On a photoresist pump's outlet, a 6.35 x 4.35 mm PFA tube is flared over a plastic nose and must be drawn tight by hand spanner, 17 mm across flats. Taking the nose's root as z = 0 and the tube's direction as positive, the flare, reckoned with the tube's full wall, is 8.4 mm outside up to z 6 and tapers to the tube at z 7; behind the root runs an M12 x 1.25 thread to z -9.2, then a plain 12 mm neck to a 15 mm collar at z -11.2. The soft flare must not be crushed by overtightening, resist and PGMEA may drip on the joint, metal is unwelcome near the liquid, and 800 are needed a year.

The nut must press the flare by a set amount and then stop. I place its inner cone so that it touches the flare while the mouth is still 0.2 mm from the collar. A sixth of a turn, 1.25/6 = 0.2 mm, seats the mouth on the collar, which takes all further torque.

The flare doesn't keep the tube's full 1 mm wall. Stretching the bore from 4.35 to 6.4 mm thins the wall to about 0.86 mm, so the flare measures about 8.1 mm, not 8.4. A cone for 8.4 mm would meet it first at the neck, and at z 6 press it by only 0.06 mm instead of 0.2. So I draw the cone for a flare of 8.1 mm, a size to be checked on flared tubes before the mould is cut.

PFA withstands resist and solvent, and moulding forms thread, cone and hexagon together. The nut is 23 mm long, from z -11 to 12. Its thread starts 2 mm inside the mouth, so the plain mouth guides it on and clears the neck before the collar.

The hexagon is 17 mm across flats and leaves 2.5 mm of wall over the thread. Near the mouth it changes to a round skirt 5.5 mm long, an unbroken ring where the nut seats. A domed crown surrounds the tube with 0.2 mm play a side. The outer faces have 0.6° draft.

The part in build123d (millimetres):

```python
"""Outlet nut."""

import math
from build123d import *

TUBE_D = 4
BIG_TUBE_D = 6.35
NOSE_D, BIG_NOSE_D, FLARE, FLARE_CONE = 5, 6.4, 6, 1
FLARE_WALL = 0.4  # of a 4 mm tube, for smaller nuts: flaring thins it, and it shrinks back tight on its nose
BIG_FLARE_WALL = 0.86  # of the 6.35 mm tube, whose wall is 1 before it is flared
RUN_OUT = 2
NUT_THREAD = 8
BIG_NUT_THREAD = 12
NUT_TAPPED = 5
BIG_NUT_BACK = 11
BIG_NUT_FRONT = 12
BIG_NUT_AF = 17
BIG_NUT_CORNERS = 9.1
NUT_SKIRT = 5.5  # the round band at a nut's mouth
OUTLET_CROWN = 4.3, [(7.75, 5.7), (7.7, 7), (4.2, BIG_NUT_FRONT)]
NUT_PLAY = 0.2
NUT_EDGE = 0.7
DRAFT = 0.6  # of the mouldings
LEAN = math.tan(math.radians(DRAFT))


def hexagon(across_flats, z=0):
    with BuildSketch(Plane.XY.offset(z)) as sketch:
        RegularPolygon(across_flats / 2, 6, major_radius=False)
    return sketch.sketch


def flare_nut(back, across_flats, corners, shoulder, crown, thread=NUT_THREAD, flare=NOSE_D + 2 * FLARE_WALL, tube=TUBE_D):
    """A moulded nut with a round skirt, a hexagon and a domed crown. Its inner cone presses the flare on the nose; z = 0 is the root of the nose."""
    front, parting = crown[-1][1], NUT_EDGE - back
    run = FLARE_CONE / ((flare - tube) / 2)
    throat = FLARE + FLARE_CONE - run * NUT_PLAY
    neck, seat, mouth = (d / 2 + NUT_PLAY for d in (tube, flare, thread))
    inside = [(neck + LEAN * (front - throat), front), (neck, throat), (seat, throat - FLARE_CONE),
              (seat, NUT_TAPPED), (thread / 2, NUT_TAPPED), (thread / 2, RUN_OUT - back), (mouth, RUN_OUT - back), (mouth, -back)]
    outside = [(corners - NUT_EDGE, -back), (corners, parting), (corners - LEAN * (shoulder - parting), shoulder)]
    with BuildPart() as part:
        with BuildSketch(Plane.XZ):
            with BuildLine():
                wall = Polyline(crown[-1], *inside, *outside, *crown[:-1])
                TangentArc(*crown[-2:], tangent=wall % 1)
            make_face()
        revolve(axis=Axis.Z)
        with BuildPart(mode=Mode.INTERSECT):
            extrude(hexagon(across_flats, NUT_SKIRT - back), back + front, taper=DRAFT)
            extrude(hexagon(2 * across_flats, -back), NUT_SKIRT)
    return part.part


result = flare_nut(BIG_NUT_BACK, BIG_NUT_AF, BIG_NUT_CORNERS, *OUTLET_CROWN, BIG_NUT_THREAD, BIG_NOSE_D + 2 * BIG_FLARE_WALL, BIG_TUBE_D)
```
